- Job: turn a planet gear's rotation into the orbit of two cycloid discs, in opposite phase. Three cranks share the work.
- Datum: the plane between the discs, z = 0, on the crank's own axis.
- Disc roller sets: they run directly on the crank at 25 mm diameter, z = −11 to 0 and 0 to 11, with 1.5 mm throw, 180° apart. Rollers are 8.6 mm long, centred in each disc.
- Outside them on both sides: a 1 mm thrust washer with 16 mm bore, then a tapered bearing cone, 15 mm bore, z = 12 to 27.
- Planet hub: z = 39.5 to 45.5, internal spline of 14 teeth, module 1, 25°, profile shift 0.5, 13.2 mm minor and 15.2 mm major diameter, held by 1 mm circlips. Tooth and throw must be in line.
- Nothing beyond z = 50.
- 600 rpm, 5 N m rated; about 12 kN on each bearing momentarily.
- 9,000 a year.

Rollers run on this shaft, yet it also bends, so I want a hard skin on a tough core: 16MnCr5, carburised. It is turned from bar, 75.5 mm long.

At 12 kN and 8.5 mm from bearing middle to shoulder, the 15 mm journal sees about 310 MPa. A 0.5 mm fillet eases that corner. Journals are 15.015 mm, tight in the cones.

Between the eccentrics lies a 21 mm waist, 1.5 mm wide. It is lower than either eccentric all round, so the grinding wheel can run out.

The spline is 14.9 mm across and slips through the bearing cone. A 12.4 mm neck below its root lets the hob run out. It is hobbed first, and every later set-up is clocked from it, which puts each eccentric in line with a tooth. Two grooves of 14.3 mm take the circlips.

CAD program (build123d, mm):

```python
"""Crankshaft. The brief's datum, the plane between the discs, is at z = 33 here (Z_MIDDLE); +z points to the planet in both."""

import math
from build123d import *

LEAD_IN, EDGE_BREAK = 0.5, 0.3  # chamfers on the rear journal's end; on the eccentrics' outer edges and the spline's end
MODULE = 1
THROW = 1.5
MAIN_W = 15
TAPER_BORE = 15
TAPER_W = 15
ECCENTRIC_D, ECCENTRIC_W = 25, 11
JOURNAL_D = TAPER_BORE + 0.015
WASHER_T = 1
SPACER_T = 2
SHAFT_GROOVE_D = 14.3
SHAFT_GROOVE_W = 1.1
Z_LIP = 5  # stations are counted from the reducer's motor-side face
Z_PACK = Z_LIP + SPACER_T + MAIN_W  # the discs begin
Z_MIDDLE = Z_PACK + ECCENTRIC_W
Z_PACK_END = Z_MIDDLE + ECCENTRIC_W
Z_REAR_CUP, Z_FRONT_CUP = Z_PACK - WASHER_T - TAPER_W, Z_PACK_END + WASHER_T + TAPER_W
PLANET_W, Z_PLANET, HUB_RECESS = 7, 72.5, 1
SPLINE_TEETH, SPLINE_ANGLE, SPLINE_SHIFT, SPLINE_D = 14, 25, 0.5, 14.9
SPLINE_PLAY = 0.01
Z_SPLINE, Z_CRANK_END = 69.5, 81.5  # the spline is the crank's timing datum: each eccentric lies in line with a tooth
Z_HUB_FACE = Z_PLANET + PLANET_W - HUB_RECESS
CRANK_NECK_D = 12.4  # the hob runs out here
WAIST_D, WAIST_W = 21, 1.5  # the wheel runs out between the eccentrics
JOURNAL_FILLET = 0.5
CENTRE_HOLE_D = 3
CENTRE_DEPTH = CENTRE_HOLE_D / 2 / math.tan(math.radians(30))
UP = (Align.CENTER, Align.CENTER, Align.MIN)


def polar(radius, angle):
    return radius * math.cos(math.radians(angle)), radius * math.sin(math.radians(angle))


def half_section(*corners):
    """Half a turned section, from corners (diameter, z) or (diameter, z, chamfer)."""
    with BuildSketch(Plane.XZ) as section:
        Polygon(*[(d / 2, z) for d, z, *_ in corners], align=None)
        for d, z, *edge in corners:
            if edge:
                chamfer(section.vertices().sort_by_distance((d / 2, z))[0], *edge)
    return section.sketch


def end_chamfer(d, z, width, way=1):
    """The section that a chamfer takes off the teeth at their upper end, or with way = -1 at their lower."""
    return half_section((d + 2, z - way * (width + 1)), (d + 2, z + way), (d - 2 * width - 2, z + way))


def root_d(teeth, shift):
    return MODULE * (teeth - 2.5 + 2 * shift)


def tooth_half_angle(radius, teeth, shift, pressure_angle, thinner):
    """Degrees from an involute tooth's middle to its flank, at that radius."""
    alpha = math.radians(pressure_angle)
    there = math.acos(min(1, MODULE * teeth / 2 * math.cos(alpha) / radius))
    thickness = MODULE * (math.pi / 2 + 2 * shift * math.tan(alpha)) - thinner
    return math.degrees(thickness / (MODULE * teeth) + math.tan(alpha) - alpha - math.tan(there) + there)


def repeated(line, count):
    """The face inside a line that is repeated round the axis."""
    with BuildSketch() as outline:
        make_face([edge.rotate(Axis.Z, k * 360 / count) for k in range(count) for edge in line.edges()])
    return outline.sketch


def toothed(teeth, shift, pressure_angle, thinner, inner_d, outer_d):
    """An involute outline between two diameters, with a tooth on +y."""
    radii = (inner_d / 2, (inner_d + outer_d) / 4, outer_d / 2)
    flank = [(r, tooth_half_angle(r, teeth, shift, pressure_angle, thinner)) for r in radii]
    rising, falling = [polar(r, 90 - half) for r, half in flank], [polar(r, 90 + half) for r, half in reversed(flank)]
    with BuildLine() as tooth:
        ThreePointArc(*rising)
        ThreePointArc(rising[-1], (0, outer_d / 2), falling[0])
        ThreePointArc(*falling)
        ThreePointArc(falling[-1], polar(inner_d / 2, 90 + 180 / teeth), polar(inner_d / 2, 90 + 360 / teeth - flank[0][1]))
    return repeated(tooth.line, teeth)


with BuildPart() as crank:
    revolve(half_section(
        (0, Z_REAR_CUP + CENTRE_DEPTH), (CENTRE_HOLE_D, Z_REAR_CUP), (JOURNAL_D, Z_REAR_CUP, LEAD_IN), (JOURNAL_D, Z_PACK),
        (WAIST_D, Z_PACK), (WAIST_D, Z_PACK_END), (JOURNAL_D, Z_PACK_END), (JOURNAL_D, Z_FRONT_CUP), (CRANK_NECK_D, Z_FRONT_CUP + (JOURNAL_D - CRANK_NECK_D) / 2),
        (CRANK_NECK_D, Z_CRANK_END), (CENTRE_HOLE_D, Z_CRANK_END), (0, Z_CRANK_END - CENTRE_DEPTH)))
    with Locations((0, THROW, Z_PACK), (0, -THROW, Z_MIDDLE + WAIST_W / 2)):
        Cylinder(ECCENTRIC_D / 2, ECCENTRIC_W - WAIST_W / 2, align=UP)
    shoulders = [edge for edge in crank.edges().filter_by(GeomType.CIRCLE) if round(edge.center().Z, 3) in (Z_PACK, Z_PACK_END)]
    chamfer([edge for edge in shoulders if edge.radius > WAIST_D / 2], EDGE_BREAK)
    fillet([edge for edge in shoulders if edge.radius < WAIST_D / 2], JOURNAL_FILLET)
    with BuildSketch(Plane.XY.offset(Z_SPLINE)):
        add(toothed(SPLINE_TEETH, SPLINE_SHIFT, SPLINE_ANGLE, SPLINE_PLAY, root_d(SPLINE_TEETH, SPLINE_SHIFT), SPLINE_D))
        Circle(CENTRE_HOLE_D, mode=Mode.SUBTRACT)
    extrude(amount=Z_CRANK_END - Z_SPLINE)
    revolve(end_chamfer(SPLINE_D, Z_CRANK_END, EDGE_BREAK), mode=Mode.SUBTRACT)
    for z in (Z_PLANET - SHAFT_GROOVE_W, Z_HUB_FACE):  # circlip grooves
        revolve(half_section((SHAFT_GROOVE_D, z), (TAPER_BORE, z), (TAPER_BORE, z + SHAFT_GROOVE_W), (SHAFT_GROOVE_D, z + SHAFT_GROOVE_W)), mode=Mode.SUBTRACT)

result = crank.part
```
